- Carries the upright spindle on which a robot's camera head pans.
- Datum: the spindle's axis, and the gearmotor's face as height 0.
- Bearings: two of 25 × 37 × 7 mm, at heights 11 to 18 and 27 to 34.
- Slip ring: 55 mm outside, heights 36 to 54, bonded in. Its wires run down 22.3 mm from the axis in a 5.5 mm sleeve.
- Below: a motor plate meets this part at height 6, enters the bearing bore up to 11, and has four M3 holes on a 42 mm circle.
- Above: the spindle's 68 mm flange turns, its underside at height 56.
- Side: a flat bracket 27 mm from the axis, its top edge at height 33, with four M5 holes 20 mm to each side, at heights 13 and 27.
- Load: a 1 kg head centred 60 mm above the flange, leaning 35° on stairs.
- Rain and hosing.
- 30 a year.

The leaning head gives 9.8 × sin 35° × 0.1 m = 0.56 N m about the bearings' middle. Over their 16 mm spacing that is 35 N each, so sealing and access shape this housing more than strength.

It is milled from 6061-T6 and bored from both ends. From below, one 36.98 mm bore takes both bearings with a light press. It stops at a 2 mm lip with a 33 mm hole, which locates the upper bearing and keeps the slip ring off it. From above, a 55 mm bore takes the slip ring. Two M3 holes through the collar let in the bonding compound and are closed by screws.

The collar is 68 mm across, like the flange above, and ends 0.3 mm below it. A groove 1 mm deep in its rim holds a 1.5 mm O-ring against the turning flange.

One side is a flat pad with four M5 threads. Inside the pad a 5.5 mm hole takes the wires past the bearings.

CAD program (CadQuery, mm):

```python
"""Spindle housing for the camera head's pan. With top = ROLL_TOP the program makes the longer housing for the gripper's roll."""

from math import acos, atan2, cos, hypot, radians, sin
import cadquery as cq

PITCH = {3: 0.5, 4: 0.7, 5: 0.8, 6: 1.0, 8: 1.25}
BEARINGS = {"6809": (45, 58, 7)}
LEAD_IN = 0.5
PRESS = 0.02
SLEEVE = 5.5


def ring(diameter, count, start=0):
    """Points on a bolt circle."""
    turns = [radians(start + 360 * k / count) for k in range(count)]
    return [(diameter / 2 * cos(a), diameter / 2 * sin(a)) for a in turns]


def grid(us, vs):
    return [(u, v) for u in us for v in vs]


def both(size, middle=0):
    return middle - size, middle + size


def tight(d, by=PRESS):
    """A bore that grips a bearing or a dowel. Shafts keep the nominal size, as a bearing's bore lies under it."""
    return round(d - by, 2)


SPIN_PAD = 27
SPIN_WIRE = 22.3
SPIN_FLANGE = 68
PAN_TOP, ROLL_TOP, SPIN_RIM = 62, 70, 6.3  # the spindles' faces, and how far below them the housings end
ROLL_BEARING = 55  # the roll's front bearing stands beyond the slip ring, 44 from the rear one
COLLAR_PLUGS = [(0, 40)]  # screws close the two holes through which the pan's slip ring is bonded in
SPIN_SCREWS = ring(42, 4, 45)
PAD_SCREWS = grid(both(20), (13, 27))


def tap(face, points, m, depth):
    """A blind thread, with the tap drill's run-out below it."""
    return face.pushPoints(points).hole(m, depth).pushPoints(points).hole(m - PITCH[m], depth + 2 * PITCH[m])


top = PAN_TOP

rim = top - SPIN_RIM
bottom_plane = cq.Workplane(cq.Plane((0, 0, 6), (1, 0, 0), (0, 0, -1)))
rim_plane = cq.Workplane("XY", origin=(0, 0, rim))

# a round body whose tangents run out to the pad's corners
angle = atan2(25, SPIN_PAD) + acos(26 / hypot(SPIN_PAD, 25))
x, y = 26 * cos(angle), 26 * sin(angle)
housing = (
    cq.Workplane("XY", origin=(0, 0, 6))
    .moveTo(SPIN_PAD, -25)
    .lineTo(SPIN_PAD, 25)
    .lineTo(x, y)
    .threePointArc((-26, 0), (x, -y))
    .close()
    .extrude(28)
    .union(cq.Workplane("XY", origin=(0, 0, 34)).circle(SPIN_FLANGE / 2).extrude(rim - 34))
)

# bores
housing = housing.copyWorkplane(rim_plane).hole(55, rim - 36)
housing = housing.copyWorkplane(rim_plane).hole(33)
if top == ROLL_TOP:
    housing = housing.copyWorkplane(bottom_plane).hole(tight(37), 12)
    housing = housing.copyWorkplane(rim_plane).hole(BEARINGS["6809"][1], rim - ROLL_BEARING)
else:
    housing = housing.copyWorkplane(bottom_plane).hole(tight(37), 28)
    housing = (
        housing.copyWorkplane(cq.Workplane("YZ", origin=(SPIN_FLANGE / 2, 0, 0)))
        .pushPoints(COLLAR_PLUGS)
        .hole(3)
    )
housing = housing.faces(">Z").edges(cq.selectors.RadiusNthSelector(0)).chamfer(LEAD_IN)
housing = housing.faces("<Z").edges(cq.selectors.RadiusNthSelector(0)).chamfer(LEAD_IN)

# for a greased O-ring 62 x 1.5 under the spindle's flange
housing = housing.cut(
    cq.Workplane("XY", origin=(0, 0, rim - 1)).circle(65.7 / 2).circle(61.3 / 2).extrude(1)
)

housing = housing.copyWorkplane(bottom_plane).pushPoints([(SPIN_WIRE, 0)]).hole(SLEEVE, 30)
housing = tap(housing.copyWorkplane(bottom_plane), SPIN_SCREWS, 3, 7)
housing = tap(housing.copyWorkplane(cq.Workplane("YZ", origin=(SPIN_PAD, 0, 0))), PAD_SCREWS, 5, 8)

result = housing
```
